Needed: 500 a year of the rear support for four planet pins in a robot joint's gear stage. The plate lies against four carrier posts, and that face is the datum. The posts have M3 threads at radius 21, at 0°, 90°, 180° and 270°; the 6 mm pins, already pressed into the carrier, stand at radius 16.2, midway between. Each pin carries 772 N at peak, about half of it here. Steel thrust washers, 12 across, run against the datum face. Through the middle passes a 17 mm rotor hub, turning 950 rpm faster than the plate. The greased gear case round it has a 51.6 bore, and its floor lies 4.5 behind the datum.

Half a pin's load is 386 N. On a 6 mm hole in a plate 4 thick that is about 16 MPa, so aluminium is ample; 7075 also stands up to the screws' clamping. The plate is turned off the bar, reamed, countersunk and tumbled.

Four millimetres leave 0.5 to the case's floor. That rules out raised screw heads, so the M3 holes are countersunk to 6.9 and the heads lie flush or lower. About 2.2 of plate stays under each countersink.

The pin holes are reamed to 6.02. The pins are already fixed in the carrier, so the plate has to slide over all four at once.

The outside is 51, 0.3 clear of the case all round. The bore is 17.6, which gives the hub the same 0.3 and leaves only a narrow path for grease.

The part in build123d (millimetres):

```python
"""Carrier plate. The datum face, against the posts, lies at z = 28.5; the countersunk rear face lies at z = 24.5."""

import math
from build123d import *

POST_R = 21
EDGE = 0.3
PRESS = 0.02
M3_CLEAR = 3.4
M3_SINK_D = 6.9
MODULE = 0.6
SUN_TEETH = 18
PLANET_TEETH = 36
PLANETS, PLANET_START = 4, 45
PLANET_R = MODULE * (SUN_TEETH + PLANET_TEETH) / 2
Z_TUBE = 24.5
Z_GEARS = 28.5
PIN_D = 6
CAGE_D = 51
HUB_D, HUB_GAP = 17, 0.3


def corner_points(section, k):
    """Corner k of a section (radius, level, chamfer): one point, or both ends of its chamfer."""
    r, z, *cut = section[k % len(section)]
    if not cut:
        return [(r, z)]
    neighbours = section[(k - 1) % len(section)], section[(k + 1) % len(section)]
    shares = [cut[0] / math.dist((r, z), n[:2]) for n in neighbours]
    return [(r + (n[0] - r) * f, z + (n[1] - z) * f) for n, f in zip(neighbours, shares)]


def half_section(section):
    with BuildSketch(Plane.XZ) as sketch:
        with BuildLine():
            Polyline(*[p for k in range(len(section)) for p in corner_points(section, k)], close=True)
        make_face()
    return sketch.sketch


def ring_section(bore, outside, z0, z1, edge):
    return [(bore / 2, z0, edge), (outside / 2, z0, edge), (outside / 2, z1, edge), (bore / 2, z1, edge)]


CARRIER_PLATE_SECTION = ring_section(HUB_D + 2 * HUB_GAP, CAGE_D, Z_TUBE, Z_GEARS, EDGE)

with BuildPart() as plate:
    revolve(half_section(CARRIER_PLATE_SECTION), Axis.Z)
    with Locations(Plane.XY.offset(Z_TUBE).location * Rot(X=180)):
        with PolarLocations(PLANET_R, PLANETS, PLANET_START):
            Hole((PIN_D + PRESS) / 2)
        with PolarLocations(POST_R, PLANETS):
            CounterSinkHole(M3_CLEAR / 2, M3_SINK_D / 2, counter_sink_angle=90)

result = plate.part
```
